- Fixed iron of a four-pole shaded-pole motor that drives an air pump from 100 V.
- Rotor: 52 mm across, 50 mm long, air gap 0.3 mm, turning anticlockwise seen from the front.
- Each pole takes 84 turns on 60 Hz and 100 on 50 Hz. Flux a pole: 100 / (4.44 × 60 × 336) = 1.12 mWb. The winding needle needs a 3.2 mm lane between poles.
- Each pole holds one closed copper ring, centred 27° from the pole's middle in the direction of rotation. Its legs are 2.4 mm wide and 1.9 mm thick, 9 mm apart once crimped.
- The housing is shrunk over the front 35 mm; its six ribs are bored to 99.8 mm. The rear cover's 99.96 mm bore slides over the last 15 mm.
- Two M4 tie screws run lengthwise, 46.5 mm either side of the axis, in line with two poles.
- The winding may reach 120 °C.
- 10,000 a year.

The flux sets the iron. Half of 1.12 mWb passes through a yoke 7.45 mm thick and 50 mm long: 0.56 mWb / (7.45 × 50 mm²) gives 1.5 T. The 20 mm poles run at 1.1 T.

The core is a stack of stamped 0.5 mm electrical steel sheets, because solid iron would heat up in the alternating field. One profile serves the whole stack. Its outside of 99.9 mm is 0.1 mm tight in the housing and slides into the rear cover.

A single-phase field alone does not start a rotor. A copper ring therefore surrounds a 9 mm tooth on each pole and delays the flux there. Lips 0.5 mm wide at the bore hold the crimped ring. Under the opposite tip, from 18° off the pole's middle, the gap widens to 0.9 mm, which helps the start.

The tie screws pass in open notches 4.5 mm wide. These lie behind two poles, where the flux divides and the pole backs the thinned yoke.

CAD program (OpenSCAD, mm):

```openscad
// Stator core.

$fn = 360;

M4_CLEAR = 4.5;
TIE_Y = 46.5;
STACK = 50;
STATOR_D = 99.9;
YOKE_R = 42.5;
POLE_W = 20;
// the lane between the poles stays free for the winding needle
SHOE_ROOT = 32;
SHOE_TIP = 20.5;
LANE = 3.2;
// a wider gap under the leading tip, from this angle on, helps the start
TIP_STEP = 0.6;
TIP_FROM = 18;
ROTOR_D = 52;
AIR_GAP = 0.3;
SHADE_ANGLE = 27;
SHADE_R = 26.7;
SHADE_T = 1.9;
SHADE_W = 2.4;
SHADED = 10;
SHADE_LIP = 0.5;

bore = ROTOR_D / 2 + AIR_GAP;
neck = SHADED - 2 * SHADE_LIP;

// Its outline about a pole along x.
module pole_shoe() {
    polygon([
        [0, 0],
        [SHOE_TIP, -SHOE_TIP],
        [SHOE_ROOT, -POLE_W / 2],
        [SHOE_ROOT, POLE_W / 2],
        [SHOE_TIP, SHOE_TIP]
    ]);
}

// for a shading ring; the lips lie toward the bore
module notches() {
    width = SHADED + 2 * SHADE_W + 0.5;
    difference() {
        union() {
            translate([SHADE_R + SHADE_T - 8, -width / 2])
                square([8, width]);
            translate([SHADE_R - 4, neck / 2])
                square([8, 4]);
        }
        square([STATOR_D, neck], center = true);
        square([2 * SHADE_R, SHADED], center = true);
    }
}

module step() {
    intersection() {
        circle(bore + TIP_STEP);
        polygon([
            [0, 0],
            [YOKE_R, -YOKE_R],
            [YOKE_R, -YOKE_R * tan(TIP_FROM)]
        ]);
    }
}

module pole() {
    difference() {
        union() {
            pole_shoe();
            translate([0, -POLE_W / 2])
                square([YOKE_R + 1, POLE_W]);
        }
        circle(bore);
        for (a = [-45, 45])
            rotate(a)
                square([STATOR_D, LANE], center = true);
        step();
        rotate(SHADE_ANGLE)
            notches();
    }
}

module tie_slot() {
    hull()
        for (x = [-3, 3])
            translate([x, 0])
                circle(d = M4_CLEAR);
}

module core() {
    linear_extrude(height = STACK, center = true)
        difference() {
            union() {
                difference() {
                    circle(d = STATOR_D);
                    circle(YOKE_R);
                }
                for (a = [0 : 90 : 270])
                    rotate(a)
                        pole();
            }
            for (a = [0, 180])
                rotate(a)
                    translate([TIE_Y + 3, 0])
                        tie_slot();
        }
}

core();
```
